- Pivot for a flat steering link, at the end of a lever that swings up to 43 degrees each way.
- The link is 3.04 mm thick aluminium with a 7 mm hole. It lies flat above the lever.
- The lever's top is flat, with an M4 thread at the pivot.
- The link must stay on and turn freely while the pivot is screwed down hard.
- Up to 225 N along the link at full swing, reversing; the steering gives way above that.
- Sand and damp, with little chance of regular oiling. Steering slop shows in the picture.
- 400 a year, two on each car.

A screw alone would either clamp the link or wear its hole oval. I put a flanged bush between them: the screw clamps the bush to the lever, and the link turns on the bush.

The body is 3.3 mm long, 0.26 mm more than the link's thickness, so the link keeps its play however tight the screw is. A flange 9.4 mm across and 1 mm thick stops it from lifting off. The body is 6.95 mm in the 7 mm hole, which limits slop to 0.05 mm, and the bore is 4.2 mm for the screw.

At the highest load the pressure is 225 N / (6.95 x 3.04 mm) = 11 MPa. Phosphor bronze takes that against aluminium with little oil. The bush is small and round, so it is turned complete from bar, with a 0.3 mm chamfer to lead it into the link.

The model, in CadQuery:

```python
"""Link bush."""

import cadquery as cq

RUN = 0.05  # play of a running fit, off the shaft
BUSH_D = 7
BUSH_H = 3.3

r = (BUSH_D - RUN) / 2

result = (
    cq.Workplane("XZ")
    .polyline(
        [
            (2.1, 0),
            (r - 0.3, 0),
            (r, 0.3),
            (r, BUSH_H),
            (4.7, BUSH_H),
            (4.7, BUSH_H + 1),
            (2.1, BUSH_H + 1),
        ]
    )
    .close()
    .revolve(360, (0, 0, 0), (0, 1, 0))
)
```
